If the lift chain of a pallet wrapper breaks, a sprung pawl on the film carriage must find a hold on the mast. This part gives it that hold.

- Carriage with film: 91 kg. It must be caught within about 30 mm of fall, anywhere in its travel. Reckon with ten times its weight, 8.9 kN.
- The pawl is 12 mm thick. Its middle runs 35.5 mm from the inner face of the mast's side wall, and its tip, about 11 mm high, travels between 466 and 1,966 mm above the floor.
- The side wall is 3 mm steel and can be welded to.
- The chain's fittings come within 62 mm of that wall.
- Yearly need: 300.

The pawl needs a ledge every few centimetres over 1.5 m. A strip with a row of windows gives that in one laser cut, with no teeth to mill. It is 8 mm S235, 54 mm wide, and welded along one edge to the mast's wall; that leaves 8 mm to the chain's fittings.

- **Pitch 25 mm:** the next ledge is never farther below than that.
- **Windows 19 x 16 mm:** the pawl has 3.5 mm of play each side, and its tip 5 mm in height.
- **Bars 9 mm high between them:** each is held fast on the wall's side, but the strip's outer edge is only 9 mm wide and turns with the bar. So 8.9 kN x 19 mm x 3 / 16 gives 31.7 N m on 108 mm³, or 294 MPa. That is 59 MPa above the yield of S235, so the strip must be cut from 8 mm S355 instead, which yields at 355 MPa.
- **Length 1,600 mm, from 400 to 2,000 mm:** 63 windows cover the whole travel, with two below the tip's lowest place.

A drop test must confirm the tenfold load.

CAD program (build123d, mm):

```python
"""Arrester rack. z is the height above the floor; x is measured from the mast's middle, so the side wall's inner face lies at x = 72."""

from build123d import *

SHEET = 3
PLATE = 5
HEAVY = 8
THICK = 12
MAST_X = 75
RACK_X = 18
RACK_Z0 = 400
RACK_Z1 = 2000
RACK_PITCH = 25
RACK_WINDOW = (19, 16)
CHEEK_X = 48
PAWL_PLAY = 0.5
PAWL_X = CHEEK_X - PLATE - PAWL_PLAY - THICK


def block(xs, ys, zs, mode=Mode.ADD):
    """Adds or cuts the box between these limits."""
    with Locations(tuple(sum(pair) / 2 for pair in (xs, ys, zs))):
        Box(*(abs(b - a) for a, b in (xs, ys, zs)), mode=mode)


wide, high = RACK_WINDOW
with BuildPart() as rack:
    block((RACK_X, MAST_X - SHEET), (0, HEAVY), (RACK_Z0, RACK_Z1))
    with Locations(*[(PAWL_X + THICK / 2, HEAVY / 2, z) for z in range(RACK_Z0 + RACK_PITCH, RACK_Z1 - high, RACK_PITCH)]):
        Box(wide, HEAVY, high, mode=Mode.SUBTRACT)

result = rack.part
```
